We need the sliding bolt that keeps a pool robot's lid shut. It runs under a flat plastic floor and is pulled back by a finger button above.

Measure y forward from the spring's fixed seat, and depth down from the underside of that floor.
- Button stem: 6.4 mm wide, from y 18.2 to 29.8, ending 6.5 mm down, with its lower edges rounded to 0.8 mm. It has holes for 2.9 mm screws at y 20.8 and 27.2, driven from below.
- Spring: 6 mm outside, axis 3.4 mm down, 16 mm long when the lid is shut. It pushes with about 3 N. The seat is 5 mm wide and ends 6.2 mm down.
- Lid ledge: its end is at y 43 and its top 11.2 mm down. A lip 1.2 mm high and 1.5 mm long stands at that end. The ledge is 2.7 mm thick and swings on the lid's hinge, at y 148 and 102.5 mm down.
- Travel: 6 mm back.

The lid must snap shut when pushed down. If someone lifts the robot by the lid, the ledge pushes up with about 60 N and must not slip off. Pool water and grit. 20,000 a year.

Acetal slides well on other plastics, wet or dry, and moulds cleanly at this size. The bolt runs 0.2 mm below the floor above it.

Its nose reaches y 47.5, so it covers the ledge by 4.5 mm, and the 6 mm travel frees it with 1.5 mm to spare. A closing lid pushes the bolt back by itself: the ledge swings to the rear as it comes down, and its lower edge meets the upright end of the nose, 1.3 mm below the slope on top. That slope, at about 45°, does the same for a ledge that lands further back.

Under the tip hangs a lip 1.2 mm deep and 1.5 mm long. At rest it passes 0.3 mm over the ledge's lip, so it doesn't hinder the finger. When the ledge is pulled up the lips overlap, and the lid can't draw forward off the bolt.

A channel from above takes the stem on a 2 mm floor, with two screw holes through it. A second slot, open to the rear, holds the spring and passes over its fixed seat. Both open upward, so two plain mould halves are enough.

The part in CadQuery (millimetres):

```python
"""Latch bolt. Slides under the flat floor below the finger button.

Here y runs to the rear and z up: the front of the spring's fixed seat is at y = -48, and the floor's underside at z = 226.5.
"""

import math
import cadquery as cq

CORNER_R, ROOT_R = 1.4, 0.8  # inside corners: between two walls, and at the roots of ribs, teeth and bosses
DISH_Y = -45
DISH_Z = 229
LATCH_TRAVEL = 6
STEM_Y = (-78, -66)
BOLT_Z = 218
BOLT_NOSE = -95.5
CATCH_T = 1.5
CATCH_H = 1.2
STEM_SCREWS = [(0, -75.2), (0, -68.8)]
LATCH_SPRING = dict(wire=0.5, outer=6, active_coils=7, free_length=22, fitted_length=16)


def tan(degrees):
    return math.tan(math.radians(degrees))


def block(u0, u1, v0, v1, root, tip, draft=0):
    """A rib, pad or pocket square to a plane, of this size at the tip and wider by its draft at the root."""
    grow = abs(tip - root) * tan(draft)
    return (
        cq.Workplane("XY", origin=((u0 + u1) / 2, (v0 + v1) / 2, root))
        .rect(abs(u1 - u0) + 2 * grow, abs(v1 - v0) + 2 * grow)
        .extrude(tip - root, taper=draft)
    )


CLEAR = {2.9: 3.2, 3.5: 3.9, 4.2: 4.6}

top, rear = DISH_Z - 2.7, DISH_Y - LATCH_TRAVEL + 1

# the pocket over the stem, rounded at its floor and its front corners
stem_pocket = block(-3.3, 3.3, BOLT_NOSE + 8, STEM_Y[1], top + 1, BOLT_Z + 2, draft=1)
stem_pocket = (
    stem_pocket.edges()
    .filter(lambda e: e.Center().z < BOLT_Z + 2.1 or (e.Center().y < STEM_Y[0] and e.Center().z < top))
    .fillet(ROOT_R)
)

# the spring's channel, open to the rear and rounded along both sides of its floor
spring_pocket = block(
    -3.2, 3.2, DISH_Y - 3 - LATCH_SPRING["fitted_length"], rear + 1, top + 1, BOLT_Z + 2, draft=0.5
)
spring_pocket = spring_pocket.faces("<Z").edges("<X or >X").fillet(CORNER_R)

screw_holes = (
    cq.Workplane("XY", origin=(0, 0, BOLT_Z - 1))
    .pushPoints(STEM_SCREWS)
    .circle(CLEAR[2.9] / 2)
    .extrude(top - BOLT_Z + 1)
)

bolt = (
    cq.Workplane("YZ")
    .polyline([(BOLT_NOSE, BOLT_Z), (rear, BOLT_Z), (rear, top), (BOLT_NOSE + 7, top), (BOLT_NOSE, BOLT_Z + 1)])
    .close()
    .extrude(7, both=True)
    .intersect(block(-5.5, 5.5, BOLT_NOSE - 1, rear - 0.2, BOLT_Z, top, draft=1))
    .cut(stem_pocket)
    .cut(spring_pocket)
    .cut(screw_holes)
    .union(block(-5.5, 5.5, BOLT_NOSE, BOLT_NOSE + CATCH_T, BOLT_Z, BOLT_Z - CATCH_H))  # the lip
)

result = bolt
```
